Fingers must not reach a belt drive from below. A ring-shaped guard already surrounds the belt; your part closes its underside. 200 a year.

The datum is the table's axis, with x toward the motor's shaft, 245.4 mm away. Level zero is the upper face of the table's bearing, which is 165 mm across.

The guard's wall is 14 mm thick. Inside, it follows arcs of 118 mm round the table and 35 mm round the motor, joined by straight runs. Its three M5 screws pass down at (-125, 0), (151, 78.6) and (151, -78.6) through 10 mm hollow posts that end at level zero.

The gearbox's top lies 1 mm below zero, and the motor's pulley begins 3 mm above it. The 14 mm shaft comes up through your part. To tension the belt the motor slides 3 mm each way, along a line at 153.4° to x.

Only 4 mm of height is free between gearbox and pulley, which settles the form: a flat 2 mm sheet on level zero, with 1 mm of air above and below. It is laser-cut from 5052, as it carries no load.

The outline follows the guard's outer edge, with arcs of 132 and 49 mm, so the wall stands on the sheet all round and leaves no slit. The guard's own screws clamp it onto the posts through three 5.5 mm holes; it needs no fixings of its own.

Round the table a 169 mm opening lets the pulley's hub through. The bearing, 165 mm across, fills it from below to a 2 mm gap.

For the shaft there is a slot 20 mm wide with 6 mm between its end centres, turned to the motor's sliding direction. That keeps 3 mm round the shaft at every belt tension. The gearbox lies right under this slot and covers it.

CAD program (FreeCAD, mm):

```python
"""Guard floor."""

import math
import FreeCAD as App
import Part
from FreeCAD import Vector

X = Vector(1, 0, 0)
Z = Vector(0, 0, 1)
CLEAR = {3: 3.4, 4: 4.5, 5: 5.5, 6: 6.6, 8: 9}
PANEL = 2
TABLE_PLATE = (430, 380, 12)
SLEW = (80, 165, 22)
MOTOR_AT = Vector(110, -219.4, TABLE_PLATE[2])
MOTOR_SHAFT = (14, 25)
BELT_SPAN, BELT_TURN = math.hypot(MOTOR_AT.x, MOTOR_AT.y), math.degrees(math.atan2(MOTOR_AT.y, MOTOR_AT.x))
GUARD = (118, 35)
GUARD_WALL = (14, 20)


def belt_side(big, small):
    """The way out from a straight run between circles about the table's and the motor's axes."""
    angle = math.acos((big - small) / BELT_SPAN)
    return Vector(math.cos(angle), math.sin(angle), 0)


def belt_plan(big, small, more=0):
    out = belt_side(big, small)
    back = Vector(out.x, -out.y, 0)
    a, b = out * (big + more), back * (big + more)
    c, d = X * BELT_SPAN + back * (small + more), X * BELT_SPAN + out * (small + more)
    first = Part.Arc(a, X * -(big + more), b)
    second = Part.Arc(c, X * (BELT_SPAN + small + more), d)
    return Part.Face(Part.Wire([
        first.toShape(),
        Part.LineSegment(b, c).toShape(),
        second.toShape(),
        Part.LineSegment(d, a).toShape(),
    ]))


def slot(separation, height, depth):
    x, r = separation / 2, height / 2
    wire = Part.Wire([
        Part.LineSegment(Vector(-x, -r, 0), Vector(x, -r, 0)).toShape(),
        Part.Arc(Vector(x, -r, 0), Vector(x + r, 0, 0), Vector(x, r, 0)).toShape(),
        Part.LineSegment(Vector(x, r, 0), Vector(-x, r, 0)).toShape(),
        Part.Arc(Vector(-x, r, 0), Vector(-x - r, 0, 0), Vector(-x, -r, 0)).toShape(),
    ])
    return Part.Face(wire).extrude(Z * depth)


def guard_screws(z=0):
    side = X * (BELT_SPAN / 2) + belt_side(*GUARD) * ((sum(GUARD) + GUARD_WALL[0]) / 2)
    return [Vector(-GUARD[0] - GUARD_WALL[0] / 2, 0, z), Vector(side.x, side.y, z), Vector(side.x, -side.y, z)]


floor = belt_plan(*GUARD, GUARD_WALL[0]).extrude(Z * PANEL)
floor = floor.cut(Part.makeCylinder(SLEW[1] / 2 + 2, PANEL))

# the motor's shaft slides in this slot, which the gearbox covers from below
shaft_slot = slot(6, MOTOR_SHAFT[0] + 6, PANEL)
shaft_slot.Placement = App.Placement(X * BELT_SPAN, App.Rotation(Z, 90 - BELT_TURN))
floor = floor.cut(shaft_slot)

for at in guard_screws():
    floor = floor.cut(Part.makeCylinder(CLEAR[5] / 2, PANEL, at))

result = floor
Part.show(result)
```
